This piece carries a gearmotor, shaft down, on four posts above a machine deck. Positions count from the output axis and from the face that the gearbox stands on; y runs to the back.

- Gearbox flange: 90 mm square, 12 thick, with a pilot of 79.95 mm, 3 high, below it. Four M6 x 25 screws enter from above on a 100 mm circle, at 45 degrees.
- A 60 mm boss reaches 16 below the face. A 50 mm hub on the shaft must pass through with the gearbox.
- Posts: 20 mm round, at x = ±67, y = -40 and y = 73, each held by an M8 screw from above.
- Loads: 34 N m about the axis, 900 N along it, and 650 N across it at 78 below the face.
- Room: 175 mm wide; y from -56 to 94.
- Indoors, wiped down often. 30,000 a year.

The piece is flat and only lightly stressed, so it is plain S235, milled all over from a sawn block and zinc-plated against damp.

The outline puts each edge 11 mm outside the post centres, so a 20 mm post stands 1 mm inside it. That gives 156 x 135 mm.

An M6 x 25 screw through a 12 mm flange leaves 13 mm for thread. A thickness of 15 holds all of it, and no nuts are needed underneath. The side load tips the flange with 650 x 78 = 51 N m. Two screws 71 mm from the other two share this at about 360 N each, which is little for an M6.

The 80 mm recess centres the pilot. It is 4 deep for a 3 high pilot, so the flange seats on the face and not on the pilot. Below it a 62 mm bore clears the boss by 1 mm all round and lets the hub through. The posts' screws have 9 mm holes. Edges and corners are broken for handling.

The model, in build123d:

```python
"""Plate."""

import math
from build123d import *

CLEAR = {3: 3.4, 4: 4.3, 5: 5.5, 6: 6.6, 8: 9}  # ISO 273
LEAD = 0.5
PLATE_W, PLATE_D, PLATE_T, PLATE_FRONT, PLATE_CORNER = 156, 135, 15, 51, 1
PLATE_RECESS, PLATE_BORE = 4, 62
POST_INSET = 11
POST_SCREW = 8
POSTS = [(x * (PLATE_W / 2 - POST_INSET), y) for y in (POST_INSET - PLATE_FRONT, PLATE_D - PLATE_FRONT - POST_INSET) for x in (-1, 1)]
FLANGE_PCD, FLANGE_SCREW = 100, 6
OUT_PILOT = 80


def polar(radius, degrees):
    return radius * math.cos(math.radians(degrees)), radius * math.sin(math.radians(degrees))


def circle_of(diameter, count=4, start=45):
    return [polar(diameter / 2, start + 360 * k / count) for k in range(count)]


def broken(points):
    """A contour of (diameter, z) points; a third number chamfers that corner."""
    out = []
    for k, (d, z, *size) in enumerate(points):
        if not size:
            out.append((d, z))
            continue
        for d2, z2, *_ in (points[k - 1], points[(k + 1) % len(points)]):
            part = size[0] / math.hypot((d2 - d) / 2, z2 - z)
            out.append((d + (d2 - d) * part, z + (z2 - z) * part))
    return out


def section(points):
    """Half the section of a round piece."""
    with BuildSketch(Plane.XZ) as half:
        with BuildLine():
            Polyline(*[(d / 2, z) for d, z in broken(points)], close=True)
        make_face()
    return half.sketch


with BuildPart() as plate:
    with BuildSketch() as outline:
        with Locations((0, PLATE_D / 2 - PLATE_FRONT)):
            Rectangle(PLATE_W, PLATE_D)
        chamfer(outline.vertices(), PLATE_CORNER)
    extrude(amount=-PLATE_T)
    chamfer(plate.edges().filter_by(Axis.Z, reverse=True), LEAD)
    revolve(section([(0, 0), (OUT_PILOT + 2 * LEAD, 0), (OUT_PILOT, -LEAD), (OUT_PILOT, -PLATE_RECESS), (PLATE_BORE, -PLATE_RECESS), (PLATE_BORE, -PLATE_T), (0, -PLATE_T)]), Axis.Z, mode=Mode.SUBTRACT)
    with Locations(*circle_of(FLANGE_PCD)):
        Hole(FLANGE_SCREW / 2)
    with Locations(*POSTS):
        Hole(CLEAR[POST_SCREW] / 2)

result = plate.part
```
